On the front of a gimbal's yoke, this cover hides and guides the leads that run from both arms into the hollow roll shaft. With x and z from the roll axis and y rearward from the pitch axis, its recess is 1 mm deep from the yoke's front at y = 16.8: a disc of 9.2 mm radius with wings 8.7 mm high out to x = ±15.25, whose face turns forward by 35.5° beyond x = ±12, and on the left a 3.3 mm high slot runs on to x = −16.35. On the right two ears of the yoke stand forward of its face from x = 15.4, 3 mm apart. M1.6 threads stand at z = ±5.5, leads up to 1.2 mm thick cross in front of the shaft's end at y = 18.1, and the camera cradle sweeps a 14.9 mm radius about the pitch axis out to x = ±12.5, and 10.1 mm beyond; 6,000 a year, removable for service.

A flat 1 mm cover would have its inner face at y = 17.8 and leave 0.3 mm in front of the shaft, too little for a 1.2 mm lead. The disc therefore rises into a hollow crown with its front at y = 15.7 and its inner face at 16.7. That gives the leads 1.4 mm, and still clears the cradle's sweep by 0.8 mm.

The shape bends with the yoke's face and has a hollow back, which suits moulding; PC-ABS takes the screws' pressure and repeated removal. The wings follow the angled arms and close their channels, with 0.1 mm of play round the edge. On the left a 2.8 mm high tip fills the slot out to the elbow, with about 0.25 mm free above and below. On the right there is none, so that the cover lifts out upward past the ears; there the last 1.2 mm of the channel stays open.

Round each M1.6 screw the crown stays solid, 2.1 mm thick, so the countersunk head sits flush and the cover cannot be crushed into its hollow.

CAD program (CadQuery, mm):

```python
"""Hub cover."""

from math import sqrt
import cadquery as cq

SEAM = 0.1  # round covers and plates
M16 = 1.6
HEAD_D = {M16: 2.7}  # to the cone's sharp edge
CLEAR_D = {M16: 1.7}
BOX_H = 19.8
DRUM_R = 10.1
SIDE_X = 19.9
ARM_IN_X = 16.35
ELBOW_IN_Y = 13.7
HUB_FRONT = 16.8
ARM_REAR = 22
FRONT_KINK_X = 12
HUB_ROOM_R = 8.2
HUB_SCREW_Z = 5.5
EAR_Z = (1.5, 4.6)
COVER_T = 1
HUB_COVER_R, HUB_CROWN_R, HUB_CROWN_Y = 9.1, 8.2, 15.7
WING_H, WING_X = 8.5, 15.15


def across_y(y):
    """The workplane at y, facing forward: its x is the product's x, its y the product's z."""
    return cq.Workplane("XZ", origin=(0, y, 0))


def both_sides(points):
    """An outline from its right half."""
    return [*points, *[(-x, y) for x, y in reversed(points)]]


def turned(profile):
    """A body of revolution about the y axis, from (radius, y) corners."""
    return cq.Workplane("XY").polyline(profile).close().revolve(360, (0, 0, 0), (0, 1, 0))


def elbow_line(depth, x):
    """The y of the arms' angled front face at x, or of a face that much behind it."""
    slope = (HUB_FRONT - ELBOW_IN_Y) / (ARM_IN_X - FRONT_KINK_X)
    return HUB_FRONT - slope * (x - FRONT_KINK_X) + depth * sqrt(1 + slope ** 2)


def front_line(depth, end):
    """The right half of the yoke's front face in plan, or of a face that much behind it."""
    slope = (HUB_FRONT - ELBOW_IN_Y) / (ARM_IN_X - FRONT_KINK_X)
    return [(FRONT_KINK_X + depth * (sqrt(1 + slope ** 2) - 1) / slope, HUB_FRONT + depth), (end, elbow_line(depth, end))]


def front_prism(depth, end, height):
    """All that lies before that face, between the elbows."""
    outline = both_sides([*front_line(depth, end), (end, DRUM_R)])
    return cq.Workplane("XY").polyline(outline).close().extrude(height / 2, both=True)


def hub_cover_blank():
    """The hub cover's outline seen from the front, drawn out along y: a disc with a wing on each side."""
    length = ARM_REAR - DRUM_R
    tip = ARM_IN_X - 0.2
    return (
        across_y(DRUM_R)
        .circle(HUB_COVER_R)
        .extrude(-length)
        .union(across_y(DRUM_R).rect(2 * WING_X, WING_H).extrude(-length))
        .edges("|Y")
        .edges(cq.selectors.BoxSelector((-HUB_COVER_R, 0, -HUB_COVER_R), (HUB_COVER_R, 2 * ARM_REAR, HUB_COVER_R)))
        .fillet(1.5)
        .edges("|Y")
        .edges("<X or >X")
        .fillet(0.8)
        # a tip closes the channel at the left elbow; there is none on the right, between the yoke's ears, so that the cover lifts out past them
        .union(across_y(DRUM_R).center(-tip / 2, 0).rect(tip, 2 * (EAR_Z[0] - SEAM)).extrude(-length))
    )


seat = HUB_FRONT + COVER_T
crown = turned([(0, HUB_CROWN_Y), (HUB_CROWN_R, HUB_CROWN_Y), (HUB_COVER_R - 0.05, HUB_FRONT), (0, HUB_FRONT)])
screw_posts = (
    across_y(seat)
    .pushPoints([(0, HUB_SCREW_Z + 2), (0, -HUB_SCREW_Z - 2)])
    .slot2D(7.6, 3.6, 90)
    .extrude(seat - HUB_CROWN_Y)
)
room = turned(
    [(0, HUB_CROWN_Y + COVER_T), (HUB_CROWN_R - 0.6, HUB_CROWN_Y + COVER_T), (HUB_ROOM_R, seat), (0, seat)]
).cut(screw_posts)

cover = (
    hub_cover_blank()
    .intersect(front_prism(COVER_T, SIDE_X, BOX_H))
    .cut(front_prism(0, SIDE_X, BOX_H))
    .union(crown)
    .cut(room)
    .copyWorkplane(across_y(HUB_CROWN_Y))
    .pushPoints([(0, HUB_SCREW_Z), (0, -HUB_SCREW_Z)])
    .cskHole(CLEAR_D[M16], HEAD_D[M16], 90)
)

result = cover
```
